At up to 22,500 rpm a quadcopter's motor shakes, and its top mustn't rattle in the plastic cap round it. Please design what goes between them. Heights are in mm from the motor's front face, positive toward the propeller.

The can is 7 across with a 0.7 edge radius. A bush 2.5 across stands 0.5 up from its face, round the 1 mm shaft. The cap comes down over the top: its bore is 8.04 across from −1.4 to −0.15, narrows to 7.3 at +0.05, and ends at +0.6; below −1.4 it widens. The propeller's hub turns from +1.3 upward. The motor is also gripped lower down, so this part only steadies the top and stops the can from rising. It's fitted by hand before the cap. 80,000 a year.

Only 0.52 mm is left between the can and the cap, too little for a loose pad that has to be held in place. So the part is a boot that pulls over the can's edge and stays there while the cap comes down.

It is pressed in silicone. The skirt is 0.65 mm thick and reaches 1.8 mm down the can; the cap squeezes it by 0.13 mm, a fifth of its thickness, which takes up the play without much force. A shoulder just below the front face lies under the narrowing of the cap's bore, so the ring can't rise. The can is 0.3 mm narrower than the cap's mouth, so only the rubber holds it down. That is enough in flight: a rotor lifts with at most 0.18 N, which over the 9.5 mm² of rubber between the can's edge and the cap's makes 0.02 MPa, and silicone hardly gives under that. It is no hard stop, though: against a strong pull, as when a propeller is taken off, the can also needs the grip lower down.

Above the shoulder, a neck 7.3 mm across fills the cap's mouth and ends at +1.0, clear of the hub by 0.3 mm. The hole is 4.8 mm wide, which leaves more than 1 mm round the bush. The inner corner follows the can's 0.7 mm radius.

The part in FreeCAD (millimetres):

```python
"""Motor ring. A rubber boot between the motor's top and the cap; its origin lies on the motor's front face."""

import FreeCAD as App
import Part
from FreeCAD import Vector

MOTOR = 7
MOTOR_TOP = 23.4
MOTOR_EDGE = 0.7
RING, RING_BORE, RING_TOP, RING_SKIRT, RING_SEAT = 7.3, 4.8, 24.4, 8.3, 23.2


def turned(points, corners=()):
    """A profile of (radius, z) points turned about z; corners: (square corner's index, fillet radius)."""
    points = [Vector(r, 0, z) for r, z in points]
    bends = [(point,) for point in points]
    for k, radius in corners:
        point = points[k]
        back = (points[k - 1] - point).normalize()
        ahead = (points[(k + 1) % len(points)] - point).normalize()
        centre = point + (back + ahead) * radius
        middle = centre + (point - centre).normalize() * radius
        bends[k] = (point + back * radius, middle, point + ahead * radius)
    edges = []
    for k, bend in enumerate(bends):
        edges.append(Part.LineSegment(bends[k - 1][-1], bend[0]).toShape())
        if len(bend) == 3:
            edges.append(Part.Arc(*bend).toShape())
    profile = Part.Face(Part.Wire(edges))
    return Part.makeSolid(profile.revolve(Vector(0, 0, 0), Vector(0, 0, 1), 360))


seat, top = RING_SEAT - MOTOR_TOP, RING_TOP - MOTOR_TOP
boot = turned([(RING_BORE / 2, 0), (MOTOR / 2, 0), (MOTOR / 2, -1.8), (RING_SKIRT / 2, -1.8), (RING_SKIRT / 2, seat), (RING / 2, seat + 0.25),
               (RING / 2, top), (RING_BORE / 2, top)], [(1, MOTOR_EDGE), (6, 0.5), (7, 0.5)])

result = boot
Part.show(result)
```
